- A fan draws air through a condenser coil. Air must not slip past the coil's ends, between the upright end tubes and the cabinet walls.
- Each end tube is 32 mm in diameter and 574 mm long; its crest stands 9 mm from a flat steel wall.
- Datum: the middle of the tube's length. At one end of the coil, an 18 mm pipe stub leaves the tube toward the wall, 256 mm from the datum, through a 22 mm hole in that wall.
- Coil and walls are pushed together in assembly, and the gap varies with the folded sheet.
- Dry air, up to about 50 °C; no load but the fan's slight suction.
- Two per machine, 4,000 a year, preferably alike.

A gap that varies with folded sheet calls for something soft, so I use self-adhesive sponge strip, cut to length and stuck to the wall before wall and coil meet.

The section is 12 × 12 mm. At the tube's crest it is squeezed from 12 to 9 mm, a quarter of its thickness. At the strip's edges, 6 mm off the crest, the round tube has fallen back only 1.2 mm, so the full width still touches.

The length is 482 mm, centred on the tube. Each end then stops 241 mm from the middle, 4 mm short of the hole for the pipe stub. Only one wall has that stub, but a symmetrical strip serves both ends and cannot be fitted upside down. The price is a short unsealed length at each end of the tube.

The model, in FreeCAD:

```python
"""Air seal. Sponge strip between the headers and the wall beside them."""

import FreeCAD as App
import Part
from FreeCAD import Vector

TUBE_T = 2
FIN_H = 14
TUBE_PITCH = FIN_H + TUBE_T
STUB_RISE = 16 * TUBE_PITCH
AIR_SEAL = (12, 2 * STUB_RISE - 30, 12)

result = Part.makeBox(*AIR_SEAL, Vector(-AIR_SEAL[0] / 2, -AIR_SEAL[1] / 2, 0))
Part.show(result)
```
